An arm joins a drone's hub to one motor, which pushes with 30 N square to it. All positions run along the arm from the outer end of the hub's clamp. The clamp grips 41 mm inboard in a seat 20.3 mm wide, and its 3.7 mm peg, leaning 6°, enters the motor side 33.2 mm inboard. The motor's axis is 158 mm outboard, with four M3 screws on circles of 16 to 19 mm and an 8 mm shaft clearance. A plug closes the tip 15 mm beyond that axis. It carries an aluminium sleeve on the axis, 18 mm long, which props the arm's motor side against the far side, where the motor screws have their heads. The plug has a 3.7 mm wide key at the end and a 5 mm wide barb 25 mm inboard of the axis, both on the motor side. Three motor leads enter there too, through a grommet for a 9 mm hole, and run to the hub. Leg brackets bolt across with M3 at 8 and 32 mm outboard. 1,200 a year, used outdoors.

A hollow section carries the bending and the leads together, so the arm is 20 x 20 x 1 mm 6063-T6 tube, sawn to 215 mm and left bright. At the first bracket hole, 150 mm from the motor, 30 N causes about 11 MPa.

The motor seat is milled through both walls: an 8 mm hole and four 3.2 mm slots at 45°, which cover every screw circle from 16 to 19 mm. The slots reach 8.3 mm from the middle and so stay inside the 18 mm bore.

The bracket holes are drilled in a jig at 3.1 mm, a close fit. They lie 5.5 mm off the axis toward the motor side, so that wall takes the clamp edge-on and the leads pass on the other side. The peg's hole is 4 mm, which allows for its lean. The notch for the key is in one wall only, so the plug fits one way round.

The part in CadQuery (millimetres):

```python
"""Arm.

x runs outward from the tube's inner end, 42 mm inboard of the rim, which is the outer end of the hub's clamp (the saddle).
The motor side is at -z, the belly side at +z.
"""

from math import cos, radians, sin
import cadquery as cq

DIHEDRAL = 6  # the arms rise toward their tips in flight
RIM_R = 118  # hub's centre to the clamp's outer end
M3_CLOSE = 3.1
TUBE = 20  # arm and leg tubes are drawn with sharp corners
ARM_WALL = 1
ARM_OUT = 173  # beyond the rim
ARM_IN = 42  # inside the rim
ARM_L = ARM_IN + ARM_OUT
MOTOR_END = 15  # motor centre to the tube's end
MOTOR_X = ARM_L - MOTOR_END
SHAFT_HOLE = 8
MOTOR_CIRCLES = (16, 19)  # M3 motor seat, for bolt circles of 16 to 19
MOTOR_SLOT_W = 3.2
MOTOR_SLOT_ANGLES = (45, 135, 225, 315)
PEG_HOLE = 4  # in the motor-side wall, for the saddle's peg
CHEEK_BOLTS = (8, 32)  # along the arm from the rim; the legless arms are drilled too, so that any can take a leg
CROSS_Z = -5.5  # the motor-side wall takes these bolts' clamp edge-on; the motor leads pass on the belly side, in sleeving
GROMMET = (12, 9, 6, 1.5)  # for the motor's leads
WIRE_HOLE, WIRE_X = GROMMET[1], MOTOR_X - 35
KEY_W = 4
KEY_L = 3
FINGER_W = 5
CATCH_BACK, CATCH_W = 25, 3.2  # a slot across the wall, behind the motor centre; a pin through it frees the plug
SADDLE_BOLT_R = (84, 111)
ROOT_R = SADDLE_BOLT_R[0]


def over_peg(z):
    """Where the axis of the saddle's peg passes that height in the arm, along it from the rim."""
    return (ROOT_R - RIM_R - z * sin(radians(DIHEDRAL))) / cos(radians(DIHEDRAL))


CROSS_HOLES_X = [ARM_IN + x for x in CHEEK_BOLTS]
PEG_X = ARM_IN + over_peg((ARM_WALL - TUBE) / 2)

arm = (
    cq.Workplane("YZ")
    .rect(TUBE, TUBE)
    .rect(TUBE - 2 * ARM_WALL, TUBE - 2 * ARM_WALL)
    .extrude(ARM_L)
)
# Motor seat, through both walls
motor_seat = (
    cq.Workplane("XY", origin=(MOTOR_X, 0, 0))
    .circle(SHAFT_HOLE / 2)
    .polarArray(sum(MOTOR_CIRCLES) / 4, MOTOR_SLOT_ANGLES[0], 360, len(MOTOR_SLOT_ANGLES))
    .slot2D((MOTOR_CIRCLES[1] - MOTOR_CIRCLES[0]) / 2 + MOTOR_SLOT_W, MOTOR_SLOT_W)
    .extrude(TUBE, both=True)
)
wire_hole = cq.Workplane("XY", origin=(WIRE_X, 0, 0)).circle(WIRE_HOLE / 2).extrude(-TUBE)
catch = (
    cq.Workplane("XY", origin=(MOTOR_X - CATCH_BACK, 0, 0))
    .slot2D(FINGER_W + CATCH_W, CATCH_W, 90)
    .extrude(-TUBE)
)
key = cq.Workplane("XY", origin=(ARM_L, 0, 0)).slot2D(2 * KEY_L, KEY_W).extrude(-TUBE)
peg_hole = cq.Workplane("XY", origin=(PEG_X, 0, 0)).circle(PEG_HOLE / 2).extrude(-TUBE)
cross_holes = (
    cq.Workplane("XZ")
    .pushPoints([(x, CROSS_Z) for x in CROSS_HOLES_X])
    .circle(M3_CLOSE / 2)
    .extrude(TUBE, both=True)
)

result = (
    arm.cut(motor_seat)
    .cut(wire_hole)
    .cut(catch)
    .cut(key)
    .cut(peg_hole)
    .cut(cross_holes)
)
```
